This part joins a stirring head to its lift and forms the head's rear wall. Datum: midway between the lift rails, at the carriages' mid-height; the carriages' faces are the rear plane.

- Two size 12 carriages at x = ±170, with M3 threads 3.5 deep on a 20 × 20 square.
- The lift nut's bracket, behind: three M4 threads at x = 0 and ±24, z = -36. The nut pushes 30 mm behind the carriages' faces.
- The head's two side plates, in front: M4 at x = ±137, z = 8 and 42.
- A selector valve with a 42 × 42 base, in front: M4 at x = -84 and -56, z = 86. A sensor module 48 × 42: M4 at x = 56 and 84, z = 84.
- The head with its load weighs 10.5 kg, centred 113 mm ahead of the carriages. The drive can push with 1,000 N.
- Acid mist must not pass through from z = 0 to 52 between the side plates.
- It moves, so it should be light. 60 a year.

Everything bolts to one flat piece, so I cut it from 8 mm 6061 plate in one set-up on the mill and anodise it. Its outline follows the joints: 370 mm wide at the carriages, a tongue down to the nut bracket, and a raised middle for valve and module.

The head's weight tips forward with 103 N × 143 mm = 14.7 N m about the nut. A thick flat plate keeps both carriages in one plane under that moment.

To save weight I mill two pockets, 92 × 38 mm and 6 deep. They take out about 0.11 kg. A 2 mm web stays behind them, because open windows would let the mist through to the drive.

The carriage screws are counterbored to leave 5 mm under their heads. An M3 × 8 then enters 3 mm into a thread that is 3.5 deep, and can't bottom. The bracket's screws are sunk too; those of side plates, valve and module pass plain holes from behind.

The model, in build123d:

```python
"""Cross plate. Rides on the lift carriages, carries the stirring head, the dosing valve and the Pt100 module, and is the head's rear wall.

The brief's datum lies at x = 0, y = 113, z = 262 here; y runs to the rear and z up.
"""

from typing import NamedTuple
from build123d import *

UP = (0, 0, 1)
DOWN = (0, 0, -1)
AFT = (0, 1, 0)
FORE = (0, -1, 0)
SIDES = (-1, 1)
RAIL = {12: dict(high=8, pitch=25, top=13, gap=3, wide=27, long=45, holes=20, deep=3.5),  # miniature rails with long carriages
        15: dict(high=10, pitch=40, top=16, gap=4, wide=32, long=58, holes=25, deep=4)}
RAIL_SINK = 4.5
BUFFER_D = 10
PLATE_T = 8
LIFT_TRAVEL = 150
TOWER_HALF = 170
UPRIGHT_Y = (126, 162)
BRACKET_Z = (218, 234)
LIFT_CARRIAGE_Z = 262
CROSS_BACK = UPRIGHT_Y[0] - RAIL[12]["top"]
CROSS_FACE, CROSS_WEB = CROSS_BACK - PLATE_T, 2
CHEEK_X = 152
VALVE_AT, MODULE_AT = (-70, 348), (70, 346)
CHEEK_TOP = 314
ROW_Z = 262
CLEARANCE = {2.9: 3.4, 3: 3.4, 3.5: 4.5, 4: 4.5, 4.2: 4.8, 5: 5.5, 8: 9}
COUNTERBORE = {3: 6.2, 4: 7.6, 5: 9.5}
CAP = "Cap screw"


class Screws(NamedTuple):
    """A set of like screws: the way their shanks point, and where their heads bear."""
    kind: str
    d: float
    length: float
    way: tuple
    seats: list

    def at(self, place):
        """The same screws, seen from the frame in which their own lies at place."""
        way = (Location((0, 0, 0), place.orientation) * Pos(*self.way)).position
        return self._replace(way=tuple(way), seats=[tuple((place * Pos(*p)).position) for p in self.seats])


def facing(point, way, along=None):
    """The place at point whose z runs along way."""
    return Plane(point, x_dir=along, z_dir=way).location


def square(pitch, x=0, y=0):
    return [(x + i * pitch / 2, y + j * pitch / 2) for i in SIDES for j in SIDES]


def boss(points, way, d, length, mode=Mode.ADD):
    with Locations(*[facing(p, way) for p in points]):
        Cylinder(d / 2, length, align=(Align.CENTER, Align.CENTER, Align.MIN), mode=mode)


def drill(points, way, d, depth):
    boss(points, way, d, depth, Mode.SUBTRACT)


def clear(*sets):
    for s in sets:
        drill(s.seats, s.way, CLEARANCE[s.d], s.length)


def sink(*sets, depth=12):
    """Counterbored clearance holes."""
    clear(*sets)
    for s in sets:
        drill(s.seats, -Vector(s.way), COUNTERBORE[s.d], depth)


def pad(plane, corners, depth, radius=0, mode=Mode.ADD):
    """An outline with rounded corners, extruded."""
    with BuildSketch(plane) as outline:
        Polygon(*corners, align=None)
        if radius:
            fillet(outline.vertices(), radius)
    extrude(outline.sketch, depth, dir=plane.z_dir, mode=mode)


def oblong(x, y):
    return [(x[0], y[0]), (x[1], y[0]), (x[1], y[1]), (x[0], y[1])]


def wall(y):
    """The plane at y with x and z as its axes; it extrudes toward the front."""
    return Plane.XZ.offset(-y)


class Guide(NamedTuple):
    """A miniature rail as long as travel and carriage; at lies under the carriage at the start of the travel."""
    size: int
    travel: float
    at: tuple
    along: tuple
    up: tuple
    screw_l: int

    @property
    def length(self):
        return self.travel + RAIL[self.size]["long"]

    def place(self, run):
        return facing(Vector(self.at) + Vector(self.along) * run, self.up, self.along)

    def screws(self):
        holes = rail_holes(self.size, self.length)
        every = 2 if len(holes) < 10 else 3
        used = [s for k, s in enumerate(holes) if min(k, len(holes) - 1 - k) % every == 0]
        return Screws(CAP, 3, self.screw_l, DOWN, [(s, 0, RAIL[self.size]["high"] - RAIL_SINK) for s in used]).at(self.place(self.travel / 2))

    def buffers(self):
        """The studs of the rubber stops at both ends."""
        return Screws(CAP, 3, 5, DOWN, [(i * (self.length + BUFFER_D) / 2, 0, 0) for i in SIDES]).at(self.place(self.travel / 2))

    def datums(self):
        """Two pins that a master rail is pushed against."""
        return [(self.place(self.travel / 2) * Pos(i * (self.length / 2 - 20), self.size / 2 + 1.5, 0)).position for i in SIDES]

    def carriage_screws(self, grip, length):
        return Screws(CAP, 3, length, DOWN, [(x, y, RAIL[self.size]["top"] + grip) for x, y in square(RAIL[self.size]["holes"])]).at(self.place(0))


def rail_holes(size, length):
    pitch = RAIL[size]["pitch"]
    count = int((length - 12) // pitch) + 1
    return [(k - (count - 1) / 2) * pitch for k in range(count)]


LIFT_GUIDE = Guide(12, LIFT_TRAVEL, (0, UPRIGHT_Y[0], LIFT_CARRIAGE_Z), UP, FORE, 10)
BRACKET_SCREWS = Screws(CAP, 4, 12, AFT, [(x, CROSS_FACE + 4.2, sum(BRACKET_Z) / 2) for x in (-24, 0, 24)])
CROSS_SCREWS = [LIFT_GUIDE.carriage_screws(5, 8).at(Pos(i * TOWER_HALF, 0, 0)) for i in SIDES]
CHEEK_SCREWS = Screws(CAP, 4, 14, FORE, [(i * (CHEEK_X - 15), CROSS_BACK, z) for i in SIDES for z in (ROW_Z + 8, ROW_Z + 42)])
HEAD_UNIT_SCREWS = Screws(CAP, 4, 12, FORE, [(x + i * 14, CROSS_BACK, z) for x, z in (VALVE_AT, MODULE_AT) for i in SIDES])

half, low, eave, top = TOWER_HALF + 15, BRACKET_Z[0], CHEEK_TOP, VALVE_AT[1] + 26
with BuildPart() as plate:
    pad(wall(CROSS_BACK), [(-half, low + 24), (-50, low + 24), (-40, low), (40, low), (50, low + 24), (half, low + 24),
                           (half, eave), (112, eave), (98, top), (-98, top), (-112, eave), (-half, eave)], PLATE_T, 7)
    for i in SIDES:
        pad(wall(CROSS_BACK - CROSS_WEB), oblong((i * 20, i * 112), (low + 48, eave - 10)), PLATE_T, 10, Mode.SUBTRACT)
    sink(BRACKET_SCREWS, *CROSS_SCREWS)
    clear(CHEEK_SCREWS, HEAD_UNIT_SCREWS)

result = plate.part
```
